- Hub that joins a wafer dryer's rotor to its motor shaft. 150 a year.
- Datum: the rotor's seat; distances run back towards the motor.
- Rotor: a disc 6.35 mm thick with a 40 mm bore (chamfered 0.6 mm at the seat), four M6 screws on a 56 mm circle and a 4.2 mm locating hole on the same circle, midway between two screws. It may fit in one position only, as a cam on the shaft stops it upright. The shaft's key is then at the top, in line with a screw, and the locating hole 45° clockwise from it, seen from the rotor.
- Shaft: 18.98 mm, ending at 2 mm, with a 6 mm wide key 16 mm long that stands 2.5 mm proud.
- A sleeve's flat end, 32.6 mm across, lies at 20 mm.
- A cap, 33.6 mm across and chamfered 0.4 mm round its inner face, is screwed to the shaft's end and clamps hub and sleeve. Its O-ring seals at the seat's level.
- The housing has a 42 mm recess from 13.65 to 21 mm.
- Peak torque 3.5 N·m, 3,000 rpm.
- Water and warm nitrogen around it; none may reach shaft or key.

The rotor must run true, go on in one position and keep water off the shaft. The plate is turned from 316L, with bore, pilot and seat cut in one chucking so that they share an axis, and electropolished.

- **Pilot:** 39.96 mm across and 5 mm high, so it stays below the far face of the 6.35 mm disc. A 34 mm recess in it takes the cap.
- **Flange:** 69 mm across and 10 mm thick, tapped M6 right through.
- **Dowel:** four equal screws would allow four positions. A 3.98 mm hole for a pressed 4 mm dowel, 45° from the keyway, leaves one.
- **Hub:** 41 mm across, with 0.5 mm all round in the housing's recess. It ends 20 mm behind the seat, on the sleeve.
- **Sealing:** an O-ring groove in the hub's end lies outside the keyway, so water can't creep along the key.
- **Key:** 3.5 N·m / 9.5 mm = 370 N. On 2.5 × 10 mm of straight flank this is 15 MPa.

The model, in OpenSCAD:

```openscad
// Drive plate.

$fn = 96;

DRIVE_FIT = 0.02;
EASE = 0.6;  // chamfer of a bore's mouth
ROOT = 0.5;  // radius of the shoulder that it passes
HUB_O_RING = [28, 1.5];  // bore and cord
BOWL_BACK = 232;
SHAFT_D = 19;
ROTOR_BACK = 252;
ROTOR_PILOT_R = 20;
ROTOR_BOLT_R = 28;
DOWEL_D = 4;
DOWEL_ANGLE = 45;
eps = 0.01;

function ring_of(radius, count, start = 0) =
    [for (k = [0 : count - 1]) radius * [cos(start + k * 360 / count), sin(start + k * 360 / count)]];

ROTOR_BOLTS = ring_of(ROTOR_BOLT_R, 4);

// Points of an arc from angle a to angle b.
function arc(centre, r, a, b, steps = 24) =
    [for (k = [0 : steps]) centre + r * [cos(a + k * (b - a) / steps), sin(a + k * (b - a) / steps)]];

// Holes down from z = 0.
module drill(places, d, depth) {
    for (p = places)
        translate([p[0], p[1], -depth - eps])
            cylinder(d = d, h = depth + 2 * eps);
}

// An O-ring's groove in a face that looks down at z.
module face_groove(ring, z) {
    inner = ring[0] / 2 - 0.1;
    outer = ring[0] / 2 + 1.4 * ring[1] - 0.1;
    depth = 0.76 * ring[1];
    rotate_extrude()
        translate([inner, z - eps])
            square([outer - inner, depth + eps]);
}

HUB_START = BOWL_BACK;
HUB_R = 20.5;
KEY = [6, 16];
DOWEL_AT = ring_of(ROTOR_BOLT_R, 1, DOWEL_ANGLE);
KEYWAY = [KEY[0], SHAFT_D / 2 + 2.8];

module keyway(size, start, end) {
    translate([-size[0] / 2, 0, start - eps])
        cube([size[0], size[1], end - start + 2 * eps]);
}

// z = 0 is the rotor's seat, and the motor lies towards -z, so the brief's distances are negative here; a dowel lets the rotor on only in the position that the stop cam sets upright.
module drive_plate() {
    bore = SHAFT_D / 2;
    start = HUB_START - ROTOR_BACK;
    pilot = ROTOR_PILOT_R - 0.02;

    difference() {
        rotate_extrude()
            polygon(concat(
                [[bore, start + EASE], [bore + EASE, start], [HUB_R - ROOT, start], [HUB_R, start + ROOT]],
                arc([HUB_R + 1, -11], 1, 180, 90),
                [[34, -10], [34.5, -9.5], [34.5, -0.5], [34, 0]],
                arc([pilot + ROOT, ROOT], ROOT, 270, 180),
                [[pilot, 4], [pilot - EASE, 5], [17, 5]],
                arc([17 - ROOT, ROOT], ROOT, 0, -90),
                [[bore, 0]]
            ));
        face_groove(HUB_O_RING, start);  // seals on the sleeve's end, outside the keyway
        keyway(KEYWAY, start, 0);
        drill(ROTOR_BOLTS, 6, 10);
        drill(DOWEL_AT, DOWEL_D - DRIVE_FIT, 10);
    }
}

drive_plate();
```
